This piece roofs the electronics bay of a small field rover and carries its radio, a 90 × 50 × 52 mm block of 180 g that is strapped down. Measure from the front face of the bay's front wall and from the centreline. The shelf rests on that wall and on the rear wall, whose mid-planes lie at 4 and 251 mm; both take screws from above at x = ±60. It fits between side walls 224 mm apart, which end at 259 mm, rise past it only behind 75 mm, and have 4.5 mm holes at 130 and 210 mm, 4 mm above the bearing faces. The radio's centre is at 36 mm, its long side across. Cables of 4.5 to 5 mm pass through at x = 20, 85 mm back, and x = −75, 107 mm back. Meltwater drips on it and the rover jolts. Yearly need: 3.

Water lies on a roof, so this one is a single piece with no joint across it: 224 × 259 mm, routed from 8 mm ASA sheet. Its seams run only round the edge, where sealant closes them.

At 8 mm the side walls' holes meet the middle of its edges. Each side has two 3.1 mm pilots, 14 mm deep, for the walls' screws. A third, 50 mm back, would hold nothing, as the wall is too low there. Four 4.5 mm holes hold it down on the front and rear walls.

The radio stands in a pocket of 91 × 51 mm, 3 mm deep. The pocket takes the sideways jolts, so the strap only has to hold the radio down, and 5 mm of sheet is left under it. The strap's two pilots are 56 mm either side of the centreline, clear of the pocket. They run right through the roof, and water can creep down the threads into the bay, so the strap's screws are set in the same sealant as the seams, and afresh each time the strap comes off.

Without an outlet, meltwater would stand in the pocket up to 3 mm deep round the radio. A groove, 8 mm wide and 3 mm deep, therefore runs from the pocket along the centreline through the front edge, 10.5 mm away, and lets the water off down the outside of the bay's front wall. A few drops still cling in the 0.5 mm gap round the radio until they dry.

Both cables pass through M12 glands in 12.2 mm holes.

The model, in OpenSCAD:

```openscad
// Radio shelf. The roof of the electronics bay, in one piece.
//
// y runs to the rear, and y = 200 is the front face of the bay's front wall; z = 0 is the shelf's underside.

$fn = 96;
eps = 0.01;

PLATE = 8;  // white ASA sheet of hull, arms and uprights
CLEAR_4 = 4.5;
PILOT = 3.1;  // for 3.9 screws that cut their own thread
EDGE_DEEP = 14;
HULL_HALF = 120;
INNER_HALF = HULL_HALF - PLATE;
TAIL_Y = 459;
MID_BULKHEAD_Y = 204;
REAR_WALL_Y = 451;
BULKHEAD_SCREW_X = [-60, 60];
// shallow seats that locate batteries, radio and stop button
SEAT_DEEP = 3;
SEAT_PLAY = 0.5;
DRAIN_W = 8;  // groove that drains the radio's seat over the front edge
SHELF_SCREW_Y = [330, 410];  // further forward the side walls are too low
BUSH_HOLE = 12.2;
NETWORK_GLAND = [20, 285];  // in the shelf
BOX_Y = 402;
GLANDS = [for (x = [-75, 75]) [x, -95]];
RADIO = [90, 50, 52];
RADIO_Y = 236;
STRAP_T = 1.5;
STRAP_SCREW = 9;

function strap_screws(load, y) =
    [for (side = [-1, 1]) [side * (load[0] / 2 + SEAT_PLAY + STRAP_T + STRAP_SCREW), y]];

SHELF_GLANDS = [NETWORK_GLAND, [GLANDS[0][0], BOX_Y + GLANDS[0][1]]];
MID = PLATE / 2;
front = MID_BULKHEAD_Y - MID;

module rounded_rectangle(w, h, r) {
    offset(r = r) square([w - 2 * r, h - 2 * r], center = true);
}

module holes(places, d) {
    for (p = places)
        translate([p[0], p[1], -eps]) cylinder(d = d, h = PLATE + 2 * eps);
}

module shelf_pilots() {
    for (side = [-1, 1], y = SHELF_SCREW_Y)
        translate([side * INNER_HALF, y, MID])
            rotate([0, -side * 90, 0])
                translate([0, 0, -eps]) cylinder(d = PILOT, h = EDGE_DEEP + eps);
}

module radio_seat() {
    translate([0, RADIO_Y, PLATE - SEAT_DEEP])
        linear_extrude(SEAT_DEEP + eps) {
            rounded_rectangle(RADIO[0] + 2 * SEAT_PLAY, RADIO[1] + 2 * SEAT_PLAY, 5);
            translate([-DRAIN_W / 2, front - RADIO_Y - eps])
                square([DRAIN_W, RADIO_Y - front + eps]);
        }
}

module shelf() {
    difference() {
        translate([-INNER_HALF, front, 0])
            cube([2 * INNER_HALF, TAIL_Y - front, PLATE]);
        radio_seat();
        holes([for (x = BULKHEAD_SCREW_X, y = [MID_BULKHEAD_Y, REAR_WALL_Y]) [x, y]], CLEAR_4);
        holes(strap_screws(RADIO, RADIO_Y), PILOT);  // right through, so the screws are set in sealant
        holes(SHELF_GLANDS, BUSH_HOLE);
        shelf_pilots();
    }
}

shelf();
```
